- Lid of a round pressure housing under water; every lead of the vehicle but the tether's plugs into it.
- Datum: housing axis; the housing's rim is z 0.
- Housing: bore 149.95 mm after coating, rim 174 mm, eight M5 threads on radius 81.
- Ten lead connectors, M12 x 1, with plugs 22 mm across that fingers must turn. Their sockets on the board below lie evenly on radius 61.
- One main connector, M20 x 1.5, plug 30 mm across.
- Board: hangs from four M4 posts on radius 36, at 45°.
- Also needed: an M6 vent for a vacuum test, and a 28 mm zinc anode on an M5 screw.
- 30 bar of sea water, 45 bar in test; 40 a year.

The lid is a flat plate full of holes under pressure, so thickness comes first. An 8 mm flange and a 10 mm plug make 18 mm over the bore. Freely supported at 45 bar, a solid disc bears 1.24 x 4.5 x 75² / 18² = 97 MPa. The edge of a hole may see twice that, 194 MPa, against about 240 MPa yield. At 14 mm it would pass the yield.

The ten ports lie on radius 56, close above their sockets. They are 34.6 mm apart, which leaves 12.6 mm between plugs for fingertips. The main port sits 20 mm off centre, which leaves more room for anode and vent on the other axis. Its price is the tightest gap between plugs: 36 mm from the nearest lead port, the main plug leaves fingertips only 10 mm there.

The plug has one O-ring groove and 0.08 mm of play after coating. Sea pressure pushes the lid home, so the M5 screws only hold it at the surface. It is turned from bar, drilled and tapped on the mill, then hard anodised. The anode and screw seats stay bare, so that the zinc protects lid and pot.

The part in build123d (millimetres):

```python
"""Junction lid."""

import functools
import math
from build123d import *

CLEAR = {3: 3.4, 4: 4.5, 5: 5.5, 6: 6.6, 8: 9}  # ISO 273, medium
PITCH = {3: 0.5, 4: 0.7, 5: 0.8, 6: 1, 8: 1.25}
RIM_CHAMFER = 1
GLAND_DEPTH = 2
GLAND_WIDTH = 3.4
SPIGOT_PLAY = 0.08
ANODISE = 0.05  # half of the hard coat grows outward, so a diameter changes by its thickness
ANODE_TAPPED = 9.5
DRIVE_TAPPED = 10
PORT_THREAD = 12
MAIN_PORT_THREAD = 20
VENT = 6
BOX_BORE = 150
BOX_RIM_D = 174
LID_SPIGOT_D = BOX_BORE - 2 * ANODISE - SPIGOT_PLAY
LID_SCREW_R = 81
LID_SCREWS = 8
LID_T, LID_SPIGOT, PORT_R, PORTS, LID_BUS, LID_VENT, LID_ANODE = 8, 10, 56, 10, (-20, 0), (0, -31), (0, 31)
POST_R = 36


def polar(r, angle):
    return (r * math.cos(math.radians(angle)), r * math.sin(math.radians(angle)))


def ring_of(r, count, start=0):
    return [polar(r, start + 360 * k / count) for k in range(count)]


def on_top(points, z):
    return [Pos(x, y, z) for x, y in points]


def underneath(points, z):
    return [Pos(x, y, z) * Rot(180, 0, 0) for x, y in points]


def steps(*rows):
    """The half section of a row of diameters (d, from z, to z), to revolve about z."""
    with BuildSketch(Plane.XZ, mode=Mode.PRIVATE) as sketch:
        for d, start, end in rows:
            with Locations((0, start)):
                Rectangle(d / 2, end - start, align=Align.MIN)
    return sketch.sketch


def glands(bore, *places):
    """The half section of O-ring grooves in a spigot for this bore."""
    with BuildSketch(Plane.XZ, mode=Mode.PRIVATE) as sketch:
        with Locations(*[(bore / 2, z) for z in places]):
            Rectangle(2 * GLAND_DEPTH, GLAND_WIDTH)
    return sketch.sketch


def rims(builder, *rows):
    """The round edges about z at each (diameter, z)."""
    return [e for e in builder.edges().filter_by(GeomType.CIRCLE)
            if any(abs(2 * e.radius - d) < 0.15 and (e.arc_center - Vector(0, 0, z)).length < 0.01 for d, z in rows)]


def pilot_depth(size, depth):
    return depth + 3 * PITCH[size]


@functools.cache
def tapped(size, depth):
    """What a blind tapped hole takes away below z = 0: thread, pilot and drill point."""
    pilot, floor = (size - PITCH[size]) / 2, pilot_depth(size, depth)
    with BuildPart(mode=Mode.PRIVATE) as hole:
        with BuildSketch(Plane.XZ):
            Polygon((0, 0), (0, -floor - pilot * math.tan(math.radians(20))), (pilot, -floor), (pilot, -depth), (size / 2, -depth), (size / 2, 0), align=None)
        revolve()
    return hole.part


LID_HOLES = ring_of(LID_SCREW_R, LID_SCREWS, 180 / LID_SCREWS)
LID_PORTS, LID_POSTS = ring_of(PORT_R, PORTS), ring_of(POST_R, 4, 45)
ports = [(LID_PORTS, PORT_THREAD), ([LID_BUS], MAIN_PORT_THREAD), ([LID_VENT], VENT)]
anode = LID_ANODE
inside = LID_POSTS
depth = DRIVE_TAPPED

with BuildPart() as lid:
    revolve(steps((LID_SPIGOT_D, -LID_SPIGOT, 0), (BOX_RIM_D, 0, LID_T)))
    revolve(glands(BOX_BORE, -LID_SPIGOT / 2), mode=Mode.SUBTRACT)
    chamfer(rims(lid, (LID_SPIGOT_D, -LID_SPIGOT), (BOX_RIM_D, LID_T)), RIM_CHAMFER)
    for points, d in ((LID_HOLES, CLEAR[5]), *ports):
        with Locations(*on_top(points, LID_T)):
            Hole(d / 2)
    with Locations((*anode, LID_T)):
        add(tapped(5, ANODE_TAPPED), mode=Mode.SUBTRACT)
    with Locations(*underneath(inside, -LID_SPIGOT)):
        add(tapped(4, depth), mode=Mode.SUBTRACT)

result = lid.part
```
